Please draw the output gear and shaft of a robot's mop drive, as one unit if you can. Heights are from the worm's axis, which passes 19.12 mm to the side.

The worm is brass, right-handed, single-start, normal module 1, 8 mm pitch diameter. The ratio is 30 to 1. Two 10 × 19 × 5 bearings sit from -8.7 to -3.7 and from 3.7 to 8.7. A seal for a 10 mm shaft lies just under the lower one.

From below comes the mop's steel stub, a 6 mm hexagon ending at -3.3. A magnet, 7 mm across and 3 mm thick, must sit on its end and hold the mop. The mop's hub presses up at -15.8 with 4 N. Torque is 0.15 N m, 0.4 N m at stall, at 180 rpm. Water splashes the lower end.

Yearly need is 30,000, plus as many with teeth of the opposite slant.

Gear and hollow shaft are one acetal moulding, which runs well on brass and doesn't mind water. The teeth are hobbed afterwards. Moulded helical teeth would need a turning core, and one plain blank now serves both slants.

The gear has 30 teeth slanting 7.18°, the worm's lead angle, over a 6 mm face. At stall a tooth sees 0.4 / 0.0151 = 26 N. If only half the face carries, that is about 24 MPa, well within acetal's strength.

Between the bearings the shaft thickens to 12 mm. Those shoulders locate both bearings and pass the mop's push to the upper one. The seats are 10.04 mm for a light press.

The hexagonal socket is 6.08 mm at the top and widens downward, with a cone at its mouth, so the mop finds its way in. The magnet drops in from above and rests on the hexagon's flats, where the stub pulls it tight. A small bead keeps it there. Recesses on both faces leave a 2.4 mm web and even walls.

The model, in build123d:

```python
"""Worm wheel, about its own axis. z = 0 is the floor that the robot stands on; the worm's axis lies at z = 30.3. The teeth slant with the thread of a worm of the same hand (1 right, -1 left), and run in grease; hand = 0 gives the blank for the hob."""

import math
from build123d import *

SIDES = (1, -1)  # up, down
TANK_Z = 14.5
WORM_MODULE = 1
WORM_D = 8
WORM_TEETH = 30
WORM_FACE = 6
WORM_Z = 30.3
WORM_HELIX = math.degrees(math.asin(WORM_MODULE / WORM_D))  # the worm's lead angle, and the slant of the wheel's teeth
WORM_AXIAL = WORM_MODULE / math.cos(math.radians(WORM_HELIX))
WORM_LEAD = math.pi * WORM_AXIAL
WHEEL_LEAD = WORM_LEAD * WORM_TEETH / math.tan(math.radians(WORM_HELIX))  # of the worm wheel's teeth
MOP_BEARINGS = (21.6, 34)
STUB_Z = (5, 27)
HEXAGON = 6


def polar(r, turn, x=0, y=0):
    return x + r * math.cos(math.radians(turn)), y + r * math.sin(math.radians(turn))


def disc(d, x=0, y=0):
    return Sketch([Face(Wire.make_circle(d / 2, Plane((x, y, 0))))])


def discs(d, points):
    return [disc(d, x, y) for x, y in points]


def poly(*points):
    """An outline through the points; a third number rounds that corner."""
    face = Face(Wire.make_polygon([p[:2] for p in points]))
    for x, y, r in (p for p in points if len(p) > 2 and p[2]):
        face = face.fillet_2d(r, [face.vertices().sort_by_distance((x, y, 0))[0]])
    return Sketch([face if face.normal_at().Z > 0 else -face])


def hexagon(flats):
    return poly(*[polar(flats / math.sqrt(3), 60 * k) for k in range(6)])


def prism(sketch, z0, z1, draft=0):
    """The sketch at z0, drawn to z1; its sides lean in by the draft."""
    way, solids = Vector(0, 0, 1 if z1 > z0 else -1), []
    for face in [f for s in (sketch if isinstance(sketch, list) else [sketch]) for f in s.faces()]:
        solid = Solid.extrude(Pos(0, 0, z0) * face, way * abs(z1 - z0))
        sides = [f for f in solid.faces() if abs(f.normal_at().Z) < 0.5]
        solids.append(solid.draft(sides, Plane((0, 0, z0), z_dir=way), draft) if draft else solid)
    return Part(solids)


def turned(*points):
    """A profile (r, z), revolved about z."""
    return Part([Solid.revolve(Plane.XZ.location * poly(*points).face(), 360, Axis.Z)])


def put(*shapes):
    add([solid for shape in shapes for solid in shape.solids()])


def cut(*shapes):
    add([solid for shape in shapes for solid in shape.solids()], mode=Mode.SUBTRACT)


def holes(points, d, mouth, end):
    return prism(discs(d, points), mouth, end)


def teeth(module, count, shift=0):
    """Involute teeth of 20 degrees, the first on +x, thinned for a backlash of 0.2 module in the pair."""
    pressure, pitch = math.radians(20), module * count / 2
    base, tip, root = pitch * math.cos(pressure), pitch + module * (1 + shift), pitch - module * (1.25 - shift)
    involute = lambda angle: math.tan(angle) - angle
    half = lambda r: math.degrees((math.pi / 2 + 2 * shift * math.tan(pressure) - 0.1) / count + involute(pressure) - involute(math.acos(min(base / r, 1))))
    start, edges = max(base, root), []
    radii = [start, 0.6 * start + 0.4 * tip, tip]
    for k in range(count):
        turn = 360 * k / count
        rise, fall = [polar(r, turn - half(r)) for r in radii], [polar(r, turn + half(r)) for r in reversed(radii)]
        gap = [fall[-1], polar(root, turn + half(start)), polar(root, turn + 360 / count - half(start)), polar(start, turn + 360 / count - half(start))]
        edges += [Edge.make_three_point_arc(*rise), Edge.make_line(rise[-1], fall[0]), Edge.make_three_point_arc(*fall)]
        edges += [Edge.make_line(a, b) for a, b in zip(gap, gap[1:]) if math.dist(a, b) > 1e-6]
    return Sketch([Face(Wire(edges))])


hand = 1

low, high, half = MOP_BEARINGS[0] + 5, MOP_BEARINGS[1], WORM_FACE / 2
twist = hand * 360 * WORM_FACE / WHEEL_LEAD
with BuildPart() as wheel:
    if hand:
        put(Solid.extrude_linear_with_rotation((Pos(0, 0, WORM_Z - half) * Rot(0, 0, -twist / 2) * teeth(WORM_AXIAL, WORM_TEETH)).face(), (0, 0, WORM_Z - half), (0, 0, WORM_FACE), twist))
    else:
        put(*[prism(disc(WORM_AXIAL * (WORM_TEETH + 2)), WORM_Z, WORM_Z + way * half, 0.5) for way in SIDES])
    put(turned((0, TANK_Z), (4.55, TANK_Z), (4.85, TANK_Z + 0.3), (5.02, low - 2.2), (5.02, low), (6, low), (6.1, WORM_Z), (6, high), (5.02, high), (5.02, high + 2.8), (4.95, high + 4.85), (4.8, high + 5), (0, high + 5)))
    cut(*[prism(disc(22.4) - disc(12.6), WORM_Z + way * half, WORM_Z + way * 1.2, 1) for way in SIDES])
    cut(prism(hexagon(HEXAGON + 0.08), STUB_Z[1], TANK_Z, -0.6), prism(disc(7.8), TANK_Z, TANK_Z + 1.6, 30), holes([(0, 0)], 7, STUB_Z[1], STUB_Z[1] + 2.8))
    cut(prism(disc(7), STUB_Z[1] + 2.8, high + 5, -1))  # the magnet goes in from above, and the stub pulls it onto the hexagon's flats
    put(Pos(0, 0, STUB_Z[1] + 3.05) * turned((3.6, -0.1), (3.32, 0.1), (3.32, 0.3), (3.6, 1.3)))  # a bead keeps it in, and strips off the core

result = wheel.part
```
